The last gear of a micro servo turns the horn and the position sensor. Z is from the servo's base; angles are from the driving pinion's side.

- Pinion: 5.8 mm away, 7 teeth, module 0.4, 20°, profile shift 0.45, tip diameter 3.86, Z 20.45 to 24.8. Reduction 3:1.
- Sensor shaft: 1.2 mm, top Z 24.0, flat to 0.9 over the last 1.6, facing 0°. It is the lower bearing.
- Case: bore 4.96 mm, Z 24.8 to 27.2, in a ring 6.8 across. Room 9.8 across, roof Z 26.3. Two stops, 30° wide at ±48°, hang to Z 24.9; allow 100° each way.
- The gear below ends at Z 20.65.
- Horn: 20-tooth spline, 4.8 over 4.3 mm, socket 2.5 deep, 2 x 5 screw through a 0.8 web. Keep its hub 0.5 above the case.

Stall torque is 0.245 N m. Greased. 1,000,000 a year.

Wheel, stop lug, journal and spline are one PA6-GF30 injection moulding, so no joint carries the 0.245 N m. The wheel has 21 teeth over a 4 mm face. At 62 N its roots see an estimated 90 MPa, close to the 100 or so of moist material.

A 34° lug stands opposite the pinion and meets the stops at 100° each way. Its foot fills the teeth there, which never reach the mesh.

The 4.9 mm journal has 0.06 mm of play. The spline above it is 3.2 long, so a bottomed horn stays 0.7 above the case. A 1.7 mm pilot, 5 deep, takes the screw.

The sensor's shaft bottoms in a socket 3.3 deep. The first 1.9 is round, to support the shaft where it bends most; then a ramp turns the flat into line with the D-shaped end.

Three pockets, 2.4 deep, core the thick wheel from below. The gates sit on the spokes between them.

The part in FreeCAD (millimetres):

```python
"""Output gear. Z 0 is its underside, 20.7 above the servo's base; +X faces the driving pinion."""

import FreeCAD as App
import Part
from FreeCAD import Vector
from math import acos, cos, hypot, pi, radians, sin, sqrt, tan

ROOF_T = 0.9
DRAFT = 0.5
DECK_Z = 16.3
TOWER_Z = 27.2
TIP_Z = 30.4
ROOF_Z = TOWER_Z - ROOF_T
GEAR_CENTRES = 5.8
LEAD_IN, FINE_LEAD_IN, TAPER = 0.2, 0.1, 0.05  # chamfers, and what short cones narrow by
PRESSURE_ANGLE, TIP_CLEARANCE = radians(20), 0.06
BACKLASH = 0.03  # with the gears centred; the play in their bores adds to it


def involute(angle):
    return tan(angle) - angle


def output_wheel(module, teeth, tip_ds, pinion_shift, centres):
    """The wheel whose profile shift makes it run with its pinion at these centres: module, teeth, shift, tip_r, root_r."""
    working_angle = acos(module * sum(teeth) / 2 * cos(PRESSURE_ANGLE) / centres)
    shifts = (involute(working_angle) - involute(PRESSURE_ANGLE)) * sum(teeth) / (2 * tan(PRESSURE_ANGLE))
    pinion_r, wheel_r = (d / 2 for d in tip_ds)
    return module, teeth[1], shifts - pinion_shift, wheel_r, centres - pinion_r - TIP_CLEARANCE


OUTPUT_WHEEL = output_wheel(0.4, (7, 21), (3.86, 9.25), 0.45, GEAR_CENTRES)
OUTPUT_PRESS = 0.02
END_PLAY = 0.05
FIRST_FACE, SECOND_FACE, THIRD_FACE, OUTPUT_FACE = 0.8, 0.75, 2.05, 4
FIRST_GAP, SECOND_GAP, THIRD_GAP = 0.35, 0.45, 0.25  # over each wheel
WELL_DEPTH = 0.4
PIN_SEAT_H = 0.1
PIN_SEAT_Z = DECK_Z - WELL_DEPTH + PIN_SEAT_H
FIRST_Z = PIN_SEAT_Z + END_PLAY
SECOND_Z = FIRST_Z + FIRST_FACE + FIRST_GAP
THIRD_Z = SECOND_Z + SECOND_FACE + SECOND_GAP
OUTPUT_Z = THIRD_Z + THIRD_FACE + THIRD_GAP
GATE_RING_D = 4.4
DIMPLE_D = 1.3
DIMPLE_DEPTH = 0.25
SPLINE_D, SPLINE_ROOT_D, SPLINE_TEETH = 4.8, 4.3, 20
HORN_PILOT_D, HORN_PILOT_DEPTH = 1.7, 5
JOURNAL_D, RING_D = 4.9, 6.8
CORING_D, CORING_DEPTH, CORING_ANGLE = (3.1, 5.7), 2.4, 75
SHAFT_SOCKET_DEPTH, SHAFT_SOCKET_PILOT = 3.3, 1.9
LUG_ANGLE = 34
LUG_R = 4.75
LUG_GAP = 0.15
STOP_GAP = 0.1
POT_SHAFT_D = 1.2
POT_SHAFT_FLAT = 0.9
BAG_SCREW_D = 2
ORIGIN, UP, DOWN = Vector(0, 0, 0), Vector(0, 0, 1), Vector(0, 0, -1)


def polar(r, angle, z=0):
    return Vector(r * cos(angle), r * sin(angle), z)


def drafted(inner_r, outer_r, middle, span, height):
    """Part of a ring drawn up from Z 0, narrowing by the draft as it goes."""
    inset = height * tan(radians(DRAFT))
    prism = Part.makeCone(outer_r, outer_r - inset, height).cut(Part.makeCone(inner_r, inner_r + inset, height))
    for side in (-1, 1):
        keep = Part.makeBox(10, 10, height + 2, Vector(0, -10 if side > 0 else 0, -1))
        keep.rotate(ORIGIN, Vector(1, 0, 0), side * DRAFT)
        keep.rotate(ORIGIN, UP, middle + side * span / 2)
        prism = prism.common(keep)
    return prism


def d_bore(d, over_flat, press, depth):
    """The press fit for a shaft with a flat toward +X."""
    flat_x = over_flat - (d + press) / 2
    return Part.makeCylinder((d - press) / 2, depth).cut(Part.makeBox(d, 2 * d, depth + 2, Vector(flat_x, -d, -1)))


def sector(inner_r, outer_r, middle, span):
    """Part of a ring, span degrees wide about the direction middle."""
    a, b, c = (radians(middle + k * span / 2) for k in (-1, 0, 1))
    return Part.Face(Part.Wire([
        Part.Arc(polar(outer_r, a), polar(outer_r, b), polar(outer_r, c)).toShape(),
        Part.LineSegment(polar(outer_r, c), polar(inner_r, c)).toShape(),
        Part.Arc(polar(inner_r, c), polar(inner_r, b), polar(inner_r, a)).toShape(),
        Part.LineSegment(polar(inner_r, a), polar(outer_r, a)).toShape(),
    ]))


def teeth(wheel, first_tooth):
    """Involute teeth with fully rounded roots; the first points along first_tooth degrees."""
    m, count, shift, tip_r, root_r = wheel
    base_r, step = m * count / 2 * cos(PRESSURE_ANGLE), 2 * pi / count
    thickness = m * (pi / 2 + 2 * shift * tan(PRESSURE_ANGLE)) - BACKLASH / 2

    def half_angle(r):
        return thickness / (m * count) + involute(PRESSURE_ANGLE) - involute(acos(min(base_r / r, 1)))

    # The root's round touches both flanks; they begin there, or at the base circle
    round_r = 0
    for _ in range(20):
        round_r = base_r * (step / 2 - half_angle(root_r + round_r))
    foot_r = hypot(base_r, max(sqrt(max((root_r + round_r) ** 2 - base_r ** 2, 0)) - round_r, 0))
    flank = [(r, half_angle(r)) for r in (foot_r, (foot_r + tip_r) / 2, tip_r)]
    edges = []
    for k in range(count):
        middle = radians(first_tooth) + k * step
        rising = [polar(r, middle - half) for r, half in flank]
        falling = [polar(r, middle + half) for r, half in reversed(flank)]
        land = [rising[-1], polar(tip_r, middle), falling[0]]
        root = [falling[-1], polar(root_r, middle + step / 2), polar(foot_r, middle + step - flank[0][1])]
        edges += [Part.Arc(*points).toShape() for points in (rising, land, falling, root)]
    return Part.Face(Part.Wire(edges))


def gap_toward(wheel, direction):
    """The direction of the first tooth when a gap faces this way."""
    return direction + 180 / wheel[1]


def gate_dimples():
    """Three dimples in a wheel's underside, which keep the gates' stubs below its face."""
    return [Part.makeCone(DIMPLE_D / 2, DIMPLE_D / 2 - FINE_LEAD_IN, DIMPLE_DEPTH, polar(GATE_RING_D / 2, radians(angle)))
            for angle in (0, 120, 240)]


def spline(z):
    """The horn spline's serration."""
    step = 2 * pi / SPLINE_TEETH
    tooth = [(SPLINE_ROOT_D, -0.4), (SPLINE_D, -0.14), (SPLINE_D, 0.14), (SPLINE_ROOT_D, 0.4)]
    points = [polar(d / 2, (k + part) * step, z) for k in range(SPLINE_TEETH) for d, part in tooth]
    return Part.Face(Part.makePolygon(points + points[:1]))


def countersunk_hole(start, way, r, sink_r, depth, angle):
    """A hole from start along way, with a countersink of this full angle at its mouth."""
    sink = Part.makeCone(sink_r, r, (sink_r - r) / tan(radians(angle / 2)), start, way)
    return Part.makeCylinder(r, depth, start, way).fuse(sink)


lug_top, journal_top, tip = (z - OUTPUT_Z for z in (ROOF_Z - LUG_GAP, TOWER_Z, TIP_Z))
lug_outline = (RING_D / 2 + STOP_GAP, LUG_R, 180, LUG_ANGLE)

# Wheel, stop lug and journal
gear = teeth(OUTPUT_WHEEL, gap_toward(OUTPUT_WHEEL, 0)).extrude(Vector(0, 0, OUTPUT_FACE))
gear = gear.fuse(sector(*lug_outline).extrude(Vector(0, 0, OUTPUT_FACE))).removeSplitter()
lug = drafted(*lug_outline, lug_top - OUTPUT_FACE)
lug.translate(Vector(0, 0, OUTPUT_FACE))
gear = gear.fuse(lug).removeSplitter()
gear = gear.fuse(Part.makeCylinder(JOURNAL_D / 2, journal_top)).removeSplitter()
gear = gear.fuse(spline(journal_top).extrude(Vector(0, 0, tip - journal_top))).removeSplitter()
lead_in = Part.Face(Part.makePolygon([
    Vector(SPLINE_D / 2 - LEAD_IN, 0, tip),
    Vector(SPLINE_D / 2 + LEAD_IN, 0, tip - 2 * LEAD_IN),
    Vector(SPLINE_D / 2 + LEAD_IN, 0, tip),
    Vector(SPLINE_D / 2 - LEAD_IN, 0, tip),
]))
gear = gear.cut(lead_in.revolve(ORIGIN, UP, 360))
gear = gear.cut(countersunk_hole(Vector(0, 0, tip), DOWN, HORN_PILOT_D / 2, BAG_SCREW_D / 2, HORN_PILOT_DEPTH, 90))

# The wheel is cored from below, between three spokes
for middle in (60, 180, 300):
    gear = gear.cut(drafted(CORING_D[0] / 2, CORING_D[1] / 2, middle, CORING_ANGLE, CORING_DEPTH))
for dimple in gate_dimples():
    gear = gear.cut(dimple)

# The socket that bottoms on the potentiometer's shaft: a round pilot, then a ramp that turns the shaft's flat into line
gear = gear.cut(countersunk_hole(ORIGIN, UP, (POT_SHAFT_D - OUTPUT_PRESS) / 2, POT_SHAFT_D / 2 + LEAD_IN, SHAFT_SOCKET_PILOT, 60))
gear = gear.cut(d_bore(POT_SHAFT_D, POT_SHAFT_FLAT, OUTPUT_PRESS, SHAFT_SOCKET_DEPTH))
gear = gear.cut(Part.makeCone(POT_SHAFT_D / 2 - TAPER, POT_SHAFT_FLAT - POT_SHAFT_D / 2 - TAPER, 2 * LEAD_IN,
                              Vector(0, 0, SHAFT_SOCKET_PILOT)))

result = gear.removeSplitter()
Part.show(result)
```
